This short shaft carries the drive from a bevel wheel in the middle of a robot's wrist out to a spur train at its side. From the wrist's centre plane outward, the bevel wheel has an 11.99 mm bore with a 4 mm keyway from 15.2 to 23.5 mm; its toothed rim starts at 8.3 mm. A 2.5 mm shim follows, then a double-row bearing 3001 (12 x 28 x 12 mm) at 26 to 38 mm, the only one. The next gear, with teeth of module 1 at 38.5 to 48.5 mm, has 66 teeth at 41.5 mm distance in one train and 50 at 33.5 mm in the other. A lid closes the room at 49.8 mm. The shaft must go in from the lid's side. It takes 9.4 Nm at peak in both directions; 1,200 are needed yearly.

Both distances call for the same 17 teeth, so one shaft serves both trains. The pinion sits at the outer end, 9 mm wide, and ends at 48 mm, short of the lid.

From the bearing inward the shaft is one diameter, 12.01 mm. Bearing, shim and key can therefore go on at the bench, and the shaft is then pressed into the bevel wheel from outside. A 14.4 mm neck stops the bearing's ring, and lies just under the 14.5 mm tooth root to let the hob run out.

The pinion overhangs its bearing. A tooth force of 9.4 / (0.0085 x cos 20°) = 1.18 kN acts 5.5 mm from the ring's edge, which bends the shaft with about 38 MPa. The key seat lies at the bevel wheel and starts 1.8 mm in front of its bore. I use 16MnCr5, turned, milled, hobbed and case-hardened, with ground seats and flanks.

The model, in FreeCAD:

```python
"""Cross shaft."""

import math
import FreeCAD as App
import Part
from FreeCAD import Vector

TIGHT = 0.01  # bearing journals and seats, k6 and M7
THINNING = 0.02  # of each spur tooth: a share of its module

# wrist pinion
MODULE = 1
TEETH = 17
TIP = MODULE * (TEETH + 2)

# parallel key
KEY_WIDTH = 4
KEY_LENGTH = 10
KEY_IN_SHAFT = 2.5

START = 12.5
EAR_FLOOR = 38
EAR_PLANE = 39
END = 48
EDGE = 0.3
CROSS_KEY = 18.4
SEAT_DIAMETER = 12


def polar(radius, angle, z=0):
    return Vector(radius * math.cos(math.radians(angle)), radius * math.sin(math.radians(angle)), z)


def turned_blank():
    """The turned piece, with a lead-in on every outer corner."""
    seat, collar, outer = (SEAT_DIAMETER + TIGHT) / 2, 14.4 / 2, TIP / 2
    points = [
        (0, START),
        (seat - EDGE, START),
        (seat, START + EDGE),
        (seat, EAR_FLOOR),
        (collar - EDGE, EAR_FLOOR),
        (collar, EAR_FLOOR + EDGE),
        (collar, EAR_PLANE),
        (outer - EDGE, EAR_PLANE),
        (outer, EAR_PLANE + EDGE),
        (outer, END - EDGE),
        (outer - EDGE, END),
        (0, END),
    ]
    # on the -x side, so that the seam falls in a tooth gap and clear of the key seat
    profile = [Vector(-r, 0, z) for r, z in points]
    face = Part.Face(Part.makePolygon(profile + profile[:1]))
    return face.revolve(Vector(0, 0, 0), Vector(0, 0, 1), 360)


def key_seat(diameter, at):
    """The seat of a parallel key on the +x side of a shaft."""
    reach = (KEY_LENGTH - KEY_WIDTH) / 2
    r = KEY_WIDTH / 2
    x = diameter / 2 - KEY_IN_SHAFT
    low, high = at - reach, at + reach
    wire = Part.Wire([
        Part.LineSegment(Vector(x, r, low), Vector(x, r, high)).toShape(),
        Part.Arc(Vector(x, r, high), Vector(x, 0, high + r), Vector(x, -r, high)).toShape(),
        Part.LineSegment(Vector(x, -r, high), Vector(x, -r, low)).toShape(),
        Part.Arc(Vector(x, -r, low), Vector(x, 0, low - r), Vector(x, r, low)).toShape(),
    ])
    return Part.Face(wire).extrude(Vector(KEY_IN_SHAFT + 0.1, 0, 0))


def half_tooth(radius):
    """Half the angle that a 20 degree involute tooth takes up at a radius."""
    pressure = math.radians(20)
    roll = math.acos(min(1, MODULE * TEETH / 2 * math.cos(pressure) / radius))
    return math.degrees((math.pi / 2 - THINNING) / TEETH + math.tan(pressure) - pressure - math.tan(roll) + roll)


def tooth_gaps(start, end):
    """The gaps between spur teeth from one height to another; the first tooth lies on +x."""
    outer = TIP / 2 + 0.05
    root = TIP / 2 - 2.25 * MODULE
    foot = MODULE * TEETH / 2 * math.cos(math.radians(20))
    steps = 4  # two arcs to a flank follow the involute within 0.01
    radii = [foot + (outer - foot) * (k / steps) ** 1.5 for k in range(steps + 1)]
    flank = [(r, half_tooth(r)) for r in radii]
    pitch = 360 / TEETH

    left = [polar(r, a, start) for r, a in flank]
    right = [polar(r, pitch - a, start) for r, a in flank]
    foot_angle = flank[0][1]
    edges = [Part.Arc(*left[0:3]).toShape(), Part.Arc(*left[2:5]).toShape()]
    edges += Part.makePolygon([left[-1], polar(outer + 1, pitch / 2, start), right[-1]]).Edges
    edges += [Part.Arc(right[4], right[3], right[2]).toShape(), Part.Arc(right[2], right[1], right[0]).toShape()]
    edges += Part.makePolygon([
        right[0],
        polar(root, pitch - foot_angle, start),
        polar(root, foot_angle, start),
        left[0],
    ]).Edges
    cutter = Part.Face(Part.Wire(edges)).extrude(Vector(0, 0, end - start))
    return [cutter.rotated(Vector(0, 0, 0), Vector(0, 0, 1), pitch * k) for k in range(TEETH)]


shaft = turned_blank()
shaft = shaft.cut(key_seat(SEAT_DIAMETER, CROSS_KEY))
shaft = shaft.cut(tooth_gaps(START - 1, END + 1))

result = shaft
Part.show(result)
```
